- Presses a wooden cheese board down on a robot's fork, so that it doesn't lift or creep. 20 a year.
- A sliding jaw carries it. The jaw's foot is 65 mm long and 56 mm wide, with a carriage below it, whose top runs from 12 to 52 mm from the foot's rear edge. Four M4 screws join the two, 19 and 45 mm from the foot's rear edge and 13 mm either side of the middle.
- The part sits between them, its underside 24 mm above the surface on which the board lies.
- The jaw slides 160 mm forward. The board's edge is then 64 mm ahead of the foot's rear edge.
- Boards are 18 to 22 mm thick, 20 as a rule.
- Wanted: 30 to 110 N on any of them, with no adjustment.
- Washed daily; food contact.

Board thickness varies by 4 mm and the force may not vary much, so the part has to be a soft spring. A strip does that without a pivot to keep clean.

It is 0.8 mm spring-hard 301, as wide as the foot, laser-cut with its four 4.5 mm holes and bent on the brake. The first 67 mm lie flat under the foot. The strip then drops at 12° for 45 mm to a rounded heel 9.5 mm lower, and rises at 25° for 30 mm. That ramp meets the edge of even a 22 mm board and lifts the heel onto it.

The free length from foot to heel is 48 mm. The carriage stops 13 mm short of the foot's front edge, and there the strip gives too, which leaves about 10 N/mm. A 20 mm board lifts the heel 5.5 mm and feels some 56 N, an 18 mm board about 36 N. On a 22 mm board the strip comes to lie flat behind its heel, presses some 41 mm from the foot and is stiffer there: about 96 N. The highest stress is then about 660 MPa, which spring-hard strip stands and soft stainless would not.

Half a degree too much or too little at the first bend keeps the force within 30 to 110 N, but a whole degree does not. Strip is also commonly 0.03 mm too thick or too thin, which changes the force by some 11%, and together with half a degree that is too much. So the heel's drop is set to 9.5 mm, and each strip is then tried in its jaw, on an 18 mm and a 22 mm block laid on scales. Its first bend is corrected until both forces lie within 30 to 110 N.

The free end stands out where hands wash it daily, and square corners on such thin strip could cut them. So its two corners are rounded to 5 mm in the laser's cut, and all edges are deburred before the strip is bent. The rounding starts some 25 mm above the surface on which the board lies, so even a 22 mm board meets the ramp at its full width.

The part in OpenSCAD (millimetres):

```openscad
// Clamp leaf. A spring leaf along x, drawn free: flat under the jaw, down to its heel, and up again as a lead-in.

$fn = 96;
eps = 0.01;

CLEAR = 4.5;  // M4
JAW_WIDTH = 56;
LEAF = 0.8;
LEAF_RADIUS = 4;
LEAF_CORNER = 5;  // at the free end, for the hands that wash it; all edges are deburred too
LEAF_RUNS = [[67, -12], [45, 37], [30, 0]];  // straight length, and the bend that follows it
LEAF_SCREWS = [for (u = [32 - 13, 32 + 13], v = [-13, 13]) [u, v]];
BEND_STEPS = 12;

function polar(radius, angle, centre = [0, 0]) = centre + radius * [cos(angle), sin(angle)];

// The bent line at a height above the underside of the leaf, from run k on.
function bent(height, k = 0, at = [0, 0], slope = 0) =
    k == len(LEAF_RUNS) ? [] :
    let (
        bend = LEAF_RUNS[k][1],
        end = polar(LEAF_RUNS[k][0], slope, at),
        // signed radius of the underside: positive where the leaf bends up
        r = sign(bend) * (LEAF_RADIUS + (bend > 0 ? LEAF : 0)),
        centre = polar(r, slope + 90, end),
        steps = bend == 0 ? 0 : BEND_STEPS
    )
    concat(
        [for (i = [0 : steps]) polar(height - r, slope + 90 + bend * i / BEND_STEPS, centre)],
        bent(height, k + 1, polar(-r, slope + bend + 90, centre), slope + bend)
    );

under = concat([[0, 0]], bent(0));
over = concat([[0, LEAF]], bent(LEAF));
tip = under[len(under) - 1];
tip_slope = LEAF_RUNS[0][1] + LEAF_RUNS[1][1];

module strip() {
    rotate([90, 0, 0])
        linear_extrude(JAW_WIDTH, center = true)
            polygon(concat(under, [for (i = [len(over) - 1 : -1 : 0]) over[i]]));
}

// What the rounding takes off the two corners of the free end, square to the lead-in.
module free_end_corners() {
    translate([tip[0], 0, tip[1]])
        rotate([0, -tip_slope, 0])
            for (m = [0, 1])
                mirror([0, m, 0])
                    translate([-LEAF_CORNER, JAW_WIDTH / 2 - LEAF_CORNER, -eps])
                        linear_extrude(LEAF + 2 * eps)
                            difference() {
                                square(LEAF_CORNER + eps);
                                circle(LEAF_CORNER);
                            }
}

difference() {
    strip();
    free_end_corners();
    for (p = LEAF_SCREWS)
        translate([p[0], p[1], -eps])
            cylinder(d = CLEAR, h = LEAF + 2 * eps);
}
```
